We need the piece that keeps a pressure sensing cell in its steel housing. The cell is a disc of 19 mm with a 0.3 mm bevel at its rim. Take its back face as datum.

- At 20 MPa the cell pushes backward with 5.7 kN.
- The housing has an internal thread M20.5×0.5 from 2 to 10 mm behind the datum. In front of it lies a cone for the cell's O-ring, still 19.7 mm wide at the datum.
- Five pins of 0.5 mm leave the cell's back; the outermost stands 6.5 mm off the axis. They must stay untouched.
- A circuit board follows 10 mm behind the datum.

The piece is tightened from behind, past the pins. It stays dry, between -10 and 65 °C, next to a housing of stainless steel 304. 20,000 a year.

A ring with an open middle pushes on the cell's rim and lets the pins through. Its 14 mm bore clears the outermost pin by 0.27 mm. I turn it from tube in 304, the housing's own steel, so both expand alike.

The thread is full over 3.5 mm. With half of that counted as metal, 5.7 kN gives 5,700 / (π × 20 × 1.75) = 52 MPa in shear. The front face meets the cell between 14 and 18.35 mm, 110 mm², which is also about 52 MPa.

Both ends are plain for 1.5 mm at 19.5 mm diameter. The front one has to enter the O-ring's cone, which is 19.7 wide there. The rear one carries two slots, 2.5 wide and 1.2 deep, milled in one pass across the ring; a forked driver reaches them on either side of the pins. The ring is 7.5 mm long and leaves 2.5 mm to the board.

The model, in CadQuery:

```python
"""Lock ring."""

import cadquery as cq

LOCK_D = 20.5
LOCK_L = 4.5
LOCK_BORE = 14
CROWN_D, CROWN_L, SLOT_W, SLOT_DEPTH = 19.5, 1.5, 2.5, 1.2  # the ring's plain ends: one bears on the cell, one is slotted


def turned(*points):
    """A solid of revolution about z, from (diameter, z) points."""
    return (
        cq.Workplane("XZ")
        .polyline([(d / 2, z) for d, z in points])
        .close()
        .revolve(360, (0, 0, 0), (0, 1, 0))
    )


bevel, back = (LOCK_D - CROWN_D) / 2, LOCK_L + 2 * CROWN_L
lock = turned(
    (LOCK_BORE, 0), (CROWN_D, 0), (CROWN_D, CROWN_L), (LOCK_D, CROWN_L + bevel), (LOCK_D, back - CROWN_L - bevel),
    (CROWN_D, back - CROWN_L), (CROWN_D, back), (LOCK_BORE, back),
)
slot = (
    cq.Workplane("XY", origin=(0, 0, back - SLOT_DEPTH))
    .rect(LOCK_D, SLOT_W)
    .extrude(SLOT_DEPTH)
)

result = lock.cut(slot)
```
